A shelf of 3 mm aluminium sheet, 760 mm wide, is bolted to the bow of a submersible. It needs supports beneath it, spaced along its width and open to the water.

Measure forward from the sheet's upright back, on its inner face, and down from the underside of its top:
- The sheet turns from back to top with an inner bend radius of 4.5 mm.
- The back reaches 137 mm down. The front lip's inner face is 149 mm forward.
- Two 14 mm cross rods pass through all supports, at 59 mm forward and 95 down, and at 42 forward and 122 down.
- On deck someone may step on the front edge: 1 kN on one support.
- Sea water.
- 52 a year, 13 to a shelf.

Each support is a flat bracket: full depth at the back, where the moment is greatest, and thin at the front. It is laser-cut from 6 mm 5052 sheet, which stands sea water and welds to a shelf of the same kind.

The top edge reaches 137 mm forward and stops 12 mm behind the front lip, so water and sand can drain there. The nose is 15 mm deep. From there the lower edge slopes back to a foot 69 mm wide. With 1 kN on the very edge of the lip, 15 mm ahead, the nose sees at most 67 MPa, before any help from the sheet.

The upper back corner is cut off by 7 mm to clear the sheet's bend. A radius rounds the lower front corner. The rod holes are 14.5 mm, so that a straight rod still passes through thirteen ribs with small errors in their places.

The model, in build123d:

```python
"""Rack rib. Forward is -y and up is +z; the inner face of the sheet's back is at y = -3, the underside of its top at z = 537."""

import math
from build123d import *

RIB = [(-3, 400), (-3, 537, -7), (-140, 537), (-140, 522), (-72, 400, 12)]
RIB_T = 6
RACK_RAILS, RACK_RAIL_D = [(-62, 442), (-45, 415)], 14


def corners(points):
    """Each corner of a closed outline as one point, the two ends of its chamfer or three points of its arc."""
    spots, out = [Vector(*tuple(p)[:2]) for p in points], []
    for k, at in enumerate(spots):
        size = (*points[k], 0)[2]
        a, b = (spots[k - 1] - at).normalized(), (spots[(k + 1) % len(spots)] - at).normalized()
        if size > 0:
            half = math.radians(a.get_angle(b)) / 2
            out.append([at + a * (size / math.tan(half)), at + (a + b).normalized() * (size / math.sin(half) - size), at + b * (size / math.tan(half))])
        else:
            out.append([at - a * size, at - b * size] if size else [at])
    return out


def outline(points, plane=Plane.XY, margin=0):
    """A sketch through corners, grown all round by a margin."""
    turns = corners(points)
    if sum(a[0].cross(b[0]).Z for a, b in zip(turns, turns[1:] + turns[:1])) < 0:
        turns = [t[::-1] for t in turns[::-1]]
    edges = []
    for turn, following in zip(turns, turns[1:] + turns[:1]):
        if len(turn) > 1:
            edges.append(Edge.make_three_point_arc(*turn) if len(turn) == 3 else Edge.make_line(*turn))
        if (turn[-1] - following[0]).length > 1e-6:
            edges.append(Edge.make_line(turn[-1], following[0]))
    return plane * Face(Wire(edges).offset_2d(margin) if margin else Wire(edges))


def plate(points, thickness, plane=Plane.XY, margin=0):
    extrude(outline(points, plane, margin), thickness / 2, both=True)


def through(spots, d, plane=Plane.XY):
    with Locations(*[Location(plane) * Pos(*tuple(p)[:2]) for p in spots]):
        Cylinder(d / 2, 4000, mode=Mode.SUBTRACT)


with BuildPart() as rib:
    plate(RIB, RIB_T, Plane.YZ)
    through(RACK_RAILS, RACK_RAIL_D + 0.5, Plane.YZ)

result = rib.part
```
